- A mower has a bent 12 mm rod at each end to keep boots out. Each of its four legs is held by two of these lugs, 36 mm apart along the leg.
- Datum: the leg's axis. The chassis side plate, which may be welded to, is 37 mm to one side.
- One lug of each pair is clamped between two M12 nuts, 18 mm across flats. The other only guides the plain rod.
- A 300 N push on the rod's corner, 98 mm beyond the outer lug, puts 1,120 N across that lug. Along the leg, 300 N acts on the clamped one.
- The rod must slide in although both legs are welded for separately.
- Needed: 2,400 a year, for outdoor use.

Both duties suit one flat piece, so a single shape covers all eight places. It is laser-cut from 8 mm S235, 30 mm wide, with a 15 mm radius about the hole.

Across the leg, the lug is loaded on edge: 1,120 × 37 = 41 N m on 8 × 30² / 6 = 1,200 mm³ gives 34 MPa. Along the leg it bends flat, and 300 × 37 N mm on 320 mm³ gives 35 MPa. Both are low, so a plain weld to the side plate will do.

The hole is 12.8 mm for the 12 mm rod. That play lets two legs find four welded lugs, and the nuts then take it up. Hole and clamped faces are masked when the chassis is powder coated, so that the nuts bear on steel.

The part in build123d (millimetres):

```python
"""Hoop lug. Two stand on the side plate for each leg of a hoop: one guides it, and two nuts lock it in the other."""

from build123d import *

TRACK_Y = 397
AXLE_L = 120
LUG_T = 8
PLATE_T, PLATE_Y = 5, TRACK_Y - AXLE_L / 2  # outer face of a side plate
INNER_Y = PLATE_Y - PLATE_T
HOOP_D = 12
HOOP_Y = 295
HOOP_HOLE = HOOP_D + 0.8
EYE_R = 13


def between(x, y):
    """Sketch feature: a rectangle between two x and two y."""
    return Polygon((x[0], y[0]), (x[1], y[0]), (x[1], y[1]), (x[0], y[1]), align=None)


def holes(d, places):
    """Sketch feature: round holes."""
    for x, y in places:
        add(Face(Wire.make_circle(d / 2, Plane((x, y, 0)))), mode=Mode.SUBTRACT)


with BuildPart() as lug:
    with BuildSketch():
        Circle(EYE_R + 2)
        between((0, INNER_Y - HOOP_Y), (-EYE_R - 2, EYE_R + 2))
        holes(HOOP_HOLE, [(0, 0)])
    extrude(amount=LUG_T)

result = lug.part
```
